Three grooved wheels guide a turning steel ring under a feed robot. Design the fixed axle inside each wheel.

Take z = 0 as the plane where the wheel's two 6202 bearings meet (bore 15 mm, 11 mm wide each), with z upward. A spacer of 20 mm diameter presses on the upper inner ring at z = +11. The axle stands on a steel plate whose top is at z = -30.7. The plate has a slot 11 mm wide and 23 mm long, along which the wheel is set before everything is tightened. The wheel turns round the axle with a bore of 34.9 mm and reaches down to z = -28.

The ring presses sideways at about z = -0.7. The worst case is the robot's peak thrust on one wheel, 4.3 kN. Expect splashed dung and wash water. 900 a year.

The axle has to carry two bearings, stand firmly on a slotted plate and still move along the slot. So it is a hollow stepped sleeve, turned from S355, with a 10.5 mm bore for one M10 screw through everything.

The foot is 30 mm across and 8 mm thick, which bridges the slot and clears the wheel's bore by 2.4 mm all round. A 20 mm neck rises to z = -11 and makes the shoulder for the lower inner ring. The 15 mm seat ends at z = +10.5, half a millimetre short of the bearings, so the spacer clamps the rings and not the axle.

At the shoulder the load bends the seat with 4,300 × 10.3 = 44 N m. The hollow section of 252 mm³ then sees 176 MPa, under the 345 MPa at which S355 yields in this thickness. The M10 screw is of class 10.9, with a class 10 nut and hardened washers, and at about 40 kN it holds 6 kN by friction. One of class 8.8, at about 27 kN, would hold some 4 kN, and the full peak could just shift the axle along its slot. The screw also presses the neck with 176 MPa, and the peak adds 130 MPa of bending at its foot, so the neck sees 306 MPa there. S235 yields at 225 MPa in this thickness, and would fail even with the weaker screw, at 119 + 130 = 249 MPa. The axle is zinc-plated, with the bearing seat masked.

The model, in CadQuery:

```python
"""Guide axle, of S355; its M10 screw is of class 10.9."""

import cadquery as cq

RING_Z = 415
BEAM = (50, 40, 3)
BEAM_Z = 355
BEAM_TOP = BEAM_Z + BEAM[1] / 2
RING_LIFT = 1.4
AXLE_D = 15
AXLE_FOOT = 30
AXLE_BORE = 10.5
GUIDE_LEVEL = RING_Z + RING_LIFT / 2
AXLE_PLATE_T = 10
BEARING_ZS = (-11, 0)
AXLE_LOW = BEAM_TOP + AXLE_PLATE_T - GUIDE_LEVEL
GUIDE_AXLE = [
    (AXLE_BORE / 2, AXLE_LOW),
    (AXLE_FOOT / 2, AXLE_LOW),
    (AXLE_FOOT / 2, AXLE_LOW + 8),
    (10, AXLE_LOW + 8),
    (10, BEARING_ZS[0]),
    (AXLE_D / 2, BEARING_ZS[0]),
    (AXLE_D / 2, 10),
    (AXLE_D / 2 - 0.5, 10.5),
    (AXLE_BORE / 2, 10.5),
]

result = (
    cq.Workplane("XZ")
    .polyline(GUIDE_AXLE)
    .close()
    .revolve(360, (0, 0, 0), (0, 1, 0))
)
```
